An emergency stop button stands at each corner of a low factory vehicle, at hand height. This part carries it and hides its lead. Heights are from the floor.

- At the bottom, a foot plate from 40 to 180 mm joins it to the vehicle's end face.
- At the top, the button's square mounting plate has its underside at 655 mm. The lead comes down through the middle of that plate.
- The lead, 5 mm thick, leaves towards the vehicle at 300 mm, through a rubber grommet for a 20 mm hole.
- A sheet-metal arm surrounds it higher up. Between foot plate and the arm's front there are 54 mm.
- Fitters steady themselves on it: 500 N in any level direction at 700 mm.
- We need 240 a year.

The lead must run inside, so a hollow section is the natural choice: it is post and cable duct in one. A 60 × 40 × 3 mm section in S235 fits the 54 mm of depth with its 40 mm side.

A fitter's 500 N at 700 mm gives 500 × 520 mm = 260 N m at the top of the foot plate. About the weaker axis that is some 39 MPa. The lead's hole is in the face towards the vehicle, which bending also stresses, but it is 120 mm higher up, where the moment is smaller, and the stress is about 40 MPa.

The length is 615 mm, from the foot plate's lower edge to the underside of the mounting plate. The section is sawn square, and the 20 mm hole is drilled in a jig, through one wall only, 260 mm from the lower end. Both plates are welded on.

The part in FreeCAD (millimetres):

```python
"""Post. z = 0 at its lower end, 40 above the floor; +y faces the vehicle."""

import FreeCAD as App
import Part
from FreeCAD import Vector

GROMMET_D = 20
POST = (60, 40, 3)
POST_Z = (40, 655)
POST_PORT_Z = 300
BACK = Vector(0, 1, 0)


def rounded_bar(w, h, r, length):
    bar = Part.makeBox(w, h, length, Vector(-w / 2, -h / 2, 0))
    uprights = [e for e in bar.Edges if abs(e.Vertexes[0].Z - e.Vertexes[1].Z) > length / 2]
    return bar.makeFillet(r, uprights)


def hollow_section(size, length):
    w, h, wall = size
    outer = rounded_bar(w, h, 2 * wall, length)
    inner = rounded_bar(w - 2 * wall, h - 2 * wall, wall, length)
    return outer.cut(inner)


post = hollow_section(POST, POST_Z[1] - POST_Z[0])

# from the middle of the post out through its +y wall
port = Part.makeCylinder(GROMMET_D / 2, POST[1], Vector(0, 0, POST_PORT_Z - POST_Z[0]), BACK)

result = post.cut(port)
Part.show(result)
```
